Two of these grip the bottom yoke of a transformer core, one on each face, and carry core and coils while the whole hangs from the tank's cover. 800 a year, in oil at up to 100 °C.

Measure from the yoke's centre line, its mid-length and the core's middle plane. The beam's gripping face lies 44.5 mm from that plane, against an insulating pad 64 mm high. The yoke ends 271 mm from mid-length, and no bolt may pass through it.

- **Above:** boards under the coils rest on the beam at 35 mm. M10 tie rods, 68 mm from the middle plane and 113 mm each side of mid-length, come down through them; their nuts are fitted from the side.
- **Below:** cross bearers touch at -35 mm. They are held by M10 screws 200 mm each side of mid-length, also 68 mm from the plane.

Core and coils weigh about 145 kg. Let the four tie rods take it all, 356 N each. The tank is 703 mm long inside.

Boards above and bearers below are 70 mm apart, and both need a flat face with room behind it for nuts. A channel gives that: 70 mm high, with 40 mm flanges, open away from the yoke so that a spanner gets in.

It is cut by laser from 4 mm S235 and folded twice, which needs no special tooling. Oil-proof paint covers it.

The beam is 620 mm long. That puts the clamping studs 282 mm from the middle, 6 mm clear of the yoke's ends, so the iron stays undrilled.

The rod and screw holes lie 23.5 mm from the back. There a 20 mm washer sits flat, clear of the fold's inner radius and of the flange's edge. All holes are 11 mm for M10.

The flange bends most where it meets the back. With 356 N at 19.5 mm, spread over some 40 mm of length, that is 6 x 6,940 / (40 x 4²) = 65 MPa, well under the yield of 235.

The model, in OpenSCAD:

```openscad
// Lower beam. Its gripping face lies on x = 0, 44.5 mm from the core's middle plane; y = 0 is mid-length, and z = 0 the yoke's centre line.

$fn = 96;

CLEAR_10 = 11;  // ISO 273 clearance hole
PACKETS = [[90, 34], [80, 53], [70, 66], [60, 75], [45, 85]];  // strip width, and the stack's depth over it
LIMB_PITCH = 226;
CORE_T = PACKETS[len(PACKETS) - 1][1];
// channels each side of a yoke
BEAM_L = 620;
BEAM_H = 70;
BEAM_W = 40;
BEAM_T = 4;
YOKE_PAD_T = 2;
YOKE_STUD_Y = 282;
ROD_X = 68;
TIE_ROD_Y = LIMB_PITCH / 2;
HANGER_Y = 200;
BEAM_X = CORE_T / 2 + YOKE_PAD_T;

outward = -1;

// Rectangle from x = 0, with its two corners there rounded.
module round_backed(width, legs, r) {
    hull() {
        for (side = [-1, 1])
            translate([r, side * (width / 2 - r)])
                circle(r);
        translate([r, -width / 2])
            square([legs - r, width]);
    }
}

// Section of a folded channel: its back lies on the y axis, and the inside radius is one thickness.
module channel(width, legs, t) {
    difference() {
        round_backed(width, legs, 2 * t);
        translate([t, 0])
            round_backed(width - 2 * t, legs, t);
    }
}

difference() {
    rotate([90, 0, 0])
        linear_extrude(height = BEAM_L, center = true)
            channel(BEAM_H, BEAM_W, BEAM_T);

    // yoke studs, through the back
    for (y = [-YOKE_STUD_Y, YOKE_STUD_Y])
        translate([0, y, 0])
            rotate([0, 90, 0])
                cylinder(h = 4 * BEAM_T, d = CLEAR_10, center = true);

    // tie rods, through the inward leg
    for (y = [-TIE_ROD_Y, TIE_ROD_Y])
        translate([ROD_X - BEAM_X, y, -outward * BEAM_H / 2])
            cylinder(h = 4 * BEAM_T, d = CLEAR_10, center = true);

    // the bearers' screws, through the outward leg
    for (y = [-HANGER_Y, HANGER_Y])
        translate([ROD_X - BEAM_X, y, outward * BEAM_H / 2])
            cylinder(h = 4 * BEAM_T, d = CLEAR_10, center = true);
}
```
